Side plate for a ceiling-hung robot's turret, 60 a year, solvent booth. Positions (x forward, z up) in mm from the shoulder axis:
- z 250: turret plate, M10 at x −150, −85, 80; 8 mm dowels at −175, −68; cables cross within x ±40.
- (0,0): 95 mm bearing housing, six M8 on 115.
- (−188,30): main drive, turned 24°, four M6 on 112; its 88 mm tension ring centres on (−188,29).
- (10,148), (−67,132): wrist drives, 58 mm noses, M5 on 89, sliding slightly.
- (−158,152): 92 mm square drive passes through.
- (−139,−177): M20 balancer post, 3.5 kN acting 109 mm off the face.
- (±107,27): 18 mm stop pins.
- (123,190), (133,196), (52,−194), (55,−206): M6, cover posts.
- (95,−135), (150,15), (1,−182): regulator, valve block, tank.
- x −269: rear cover, M5 at z 150, −15.
- (100,140), (−140,220) on the outer face, (−10,200), (20,200) from above: M4, cable tie mounts; (−75,200) on the outer face: M4, earth stud.
The front cover's inside has radius 232.

Nearly everything on this plate is a centre distance for a belt or a cylinder, so I put all of it in one piece and bore it on the mill. Welded brackets would each add their own error.

It is S235 plate, cut by plasma and milled round, 25 mm thick. The top edge has to take M10 threads and 8 mm dowels, and 25 mm leaves 7.5 mm beside each thread. The balancer post brings 3.5 kN × 109 mm = 380 N m, so its M20 hole is tapped through the full thickness.

The front edge has a radius of 222 mm, 10 mm inside the cover. A 96 mm square window passes the other drive with 2 mm all round. The wrist drives' holes are 60 mm, which gives their 58 mm noses 1 mm of room all round when a drive slides to tension its belt. A notch 90 mm wide and 50 mm deep in the top edge lets the cables cross. The light air parts screw straight into tapped holes in the outer face.

The part in CadQuery (millimetres):

```python
"""Shoulder cheek. Its x and y are the brief's x and z; its own z runs from the inner face, at 0, to the outer face."""

from math import cos, degrees, radians, sin
import cadquery as cq


def polar(r, angle):
    return r * cos(radians(angle)), r * sin(radians(angle))


def circle_of(d, count, first=0, at=(0, 0)):
    points = [polar(d / 2, first + k * 360 / count) for k in range(count)]
    return [(at[0] + x, at[1] + y) for x, y in points]


K6 = 0.01
PITCH_OF = {4: 0.7, 5: 0.8, 10: 1.5}
TAP_DRILL = {4: 3.3, 5: 4.2, 10: 8.5}
CLEAR = {6: 6.6}
TURRET_Z = 250
STOP_SEAT = (18, 22)
DRUM_R = 235
DRUM_TANGENT = 30
BODY_BACK = 272
COVER_T = 3
DOWEL = (8, 24)
CHEEK_IN, CHEEK_OUT, CHEEK_R, CHEEK_HEEL = 76, 101, 222, (-168, -206)
CHEEK_TOP, CHEEK_BOLTS, CHEEK_DOWELS, CABLE_NOTCH = (-190, 95), (-150, -85, 80), (-175, -68), (90, 50)
POST_BOLTS = (-31, -19)
COVER_POSTS = [(DRUM_TANGENT, 103, 0), (-75, 0, 0.25)]  # normal's angle, shift along the skin, sag of the drum
REAR_SCREWS = (150, -15)
SHOULDER_BUFFERS = [polar(110, 166), polar(110, 14)]  # met 1 degree past each range
MAIN_BOLT, MAIN_SCREW = 112, 6
SMALL_BOLT, SMALL_SCREW, SMALL_NOSE_D = 89, 5, 58
DRIVE_WINDOW = 96
TENSION_SEAT = 88
TENSION_ECCENTRIC = 0.8
MAIN_DRIVES = {-1: (190.2, 171), 1: (219.5, 136)}  # by side: centre distance for belts of 784 and 840, and direction
MAIN_TURNS = {-1: 24, 1: 0}  # the shoulder drive's flange lies along the fork when that is swung right back
WRIST_CENTRES = 148  # belts of 480
WRIST_DRIVES = {"pitch": (1, 86), "yaw": (-1, 86), "roll": (-1, 117)}  # side, direction
HOUSING_D = 95
HOUSING_SCREWS = circle_of(115, 6)
BALANCER_POST_D = 44
BALANCER_POSTS = {-1: (225, 232), 1: (241, 230)}  # by side: radius and direction
VALVE_BLOCK_AT = (150, 15)
VALVE_BLOCK_SCREWS = [(-25, 0), (25, 0)]
REGULATOR_AT = (95, -135)
REGULATOR_SCREWS = [(-16, -16), (16, 16)]
TANK_AT = (1, -182)
TIE_MOUNTS = [(100, 140), (-140, 220)]
NOTCH_MOUNTS = (-10, 20)
EARTH_AT = (-75, 200)


def tension_seat(side):
    """Beside a main drive's axis, so that its ring stands at half of its throw."""
    reach, angle = MAIN_DRIVES[side]
    return polar(reach, angle + degrees(TENSION_ECCENTRIC / reach))


def post_bolt_holes():
    """Where the bolts of the front cover's posts pass through a cheek."""
    holes = []
    for angle, shift, sag in COVER_POSTS:
        c, s = polar(1, angle)
        for x in POST_BOLTS:
            r = DRUM_R - COVER_T - sag + x
            holes.append((r * c - shift * s, r * s + shift * c))
    return holes


def rounded_block(width, height, r, at):
    return (
        cq.Workplane("XY")
        .box(width, height, t, centered=(True, True, False))
        .edges("|Z")
        .fillet(r)
        .translate((at[0], at[1], 0))
    )


def tap(body, face, points, d, depth):
    """A blind thread; its core hole runs three pitches further."""
    return (
        body.copyWorkplane(face)
        .pushPoints(points)
        .cboreHole(TAP_DRILL[d], d, depth, depth + 3 * PITCH_OF[d])
    )


side = -1

t, back = CHEEK_OUT - CHEEK_IN, COVER_T - BODY_BACK
drum_end = polar(CHEEK_R, DRUM_TANGENT)
along = polar(130, DRUM_TANGENT + 90)
brow = (drum_end[0] + along[0], drum_end[1] + along[1])

outer = cq.Workplane("XY", origin=(0, 0, t))
top = cq.Workplane(cq.Plane((0, TURRET_Z, t / 2), (1, 0, 0), (0, 1, 0)))
notch_floor = cq.Workplane(cq.Plane((0, TURRET_Z - CABLE_NOTCH[1], t / 2), (1, 0, 0), (0, 1, 0)))
rear = cq.Workplane(cq.Plane((back, 0, t / 2), (0, 1, 0), (-1, 0, 0)))

plate = (
    cq.Workplane("XY")
    .moveTo(0, -CHEEK_R)
    .threePointArc((CHEEK_R, 0), drum_end)
    .lineTo(*brow)
    .lineTo(CHEEK_TOP[1], brow[1] + 12)
    .lineTo(CHEEK_TOP[1], TURRET_Z)
    .lineTo(CHEEK_TOP[0], TURRET_Z)
    .lineTo(CHEEK_TOP[0], 230)
    .lineTo(back, 185)
    .lineTo(back, -30)
    .lineTo(*CHEEK_HEEL)
    .close()
    .extrude(t)
)
plate = plate.edges(cq.selectors.NearestToPointSelector((*CHEEK_HEEL, t / 2))).fillet(BALANCER_POST_D / 2)
plate = plate.edges("|Z").filter(lambda e: brow[1] + 1 < e.Center().y < TURRET_Z - 1).fillet(9)
plate = plate.cut(rounded_block(CABLE_NOTCH[0], 2 * CABLE_NOTCH[1], 12, (0, TURRET_Z)))
plate = plate.cut(rounded_block(DRIVE_WINDOW, DRIVE_WINDOW, 9, polar(*MAIN_DRIVES[-side])))

main_at = polar(*MAIN_DRIVES[side])
wrists_at = [polar(WRIST_CENTRES, a) for s, a in WRIST_DRIVES.values() if s == side]
plate = (
    plate.copyWorkplane(outer)
    .pushPoints([(0, 0)]).hole(HOUSING_D)
    .pushPoints(HOUSING_SCREWS).hole(8)
    .pushPoints(SHOULDER_BUFFERS).hole(STOP_SEAT[0])
    .pushPoints([tension_seat(side)]).hole(TENSION_SEAT)
    .pushPoints(wrists_at).hole(SMALL_NOSE_D + 2)  # a wrist drive slides to tension its belt
    .pushPoints(circle_of(MAIN_BOLT, 4, 45 + MAIN_TURNS[side], main_at)).hole(MAIN_SCREW)
    .pushPoints([p for at in wrists_at for p in circle_of(SMALL_BOLT, 4, 45, at)]).hole(SMALL_SCREW)
    .pushPoints([polar(*BALANCER_POSTS[side])]).hole(20)
    .pushPoints(post_bolt_holes()).hole(CLEAR[6])
    .pushPoints([TANK_AT]).hole(10)
)

plate = tap(plate, outer, [(REGULATOR_AT[0] + side * y, REGULATOR_AT[1] + x) for x, y in REGULATOR_SCREWS], 4, 10)
plate = tap(plate, outer, [*TIE_MOUNTS, EARTH_AT], 4, 10)
plate = tap(plate, notch_floor, [(x, 0) for x in NOTCH_MOUNTS], 4, 10)
plate = tap(plate, outer, [(VALVE_BLOCK_AT[0] + x, VALVE_BLOCK_AT[1] + y) for x, y in VALVE_BLOCK_SCREWS], 5, 12)
plate = tap(plate, top, [(x, 0) for x in CHEEK_BOLTS], 10, 24)
plate = plate.copyWorkplane(top).pushPoints([(x, 0) for x in CHEEK_DOWELS]).hole(DOWEL[0] - K6, DOWEL[1] / 2)
plate = tap(plate, rear, [(z, 0) for z in REAR_SCREWS], 5, 12)

result = plate
```
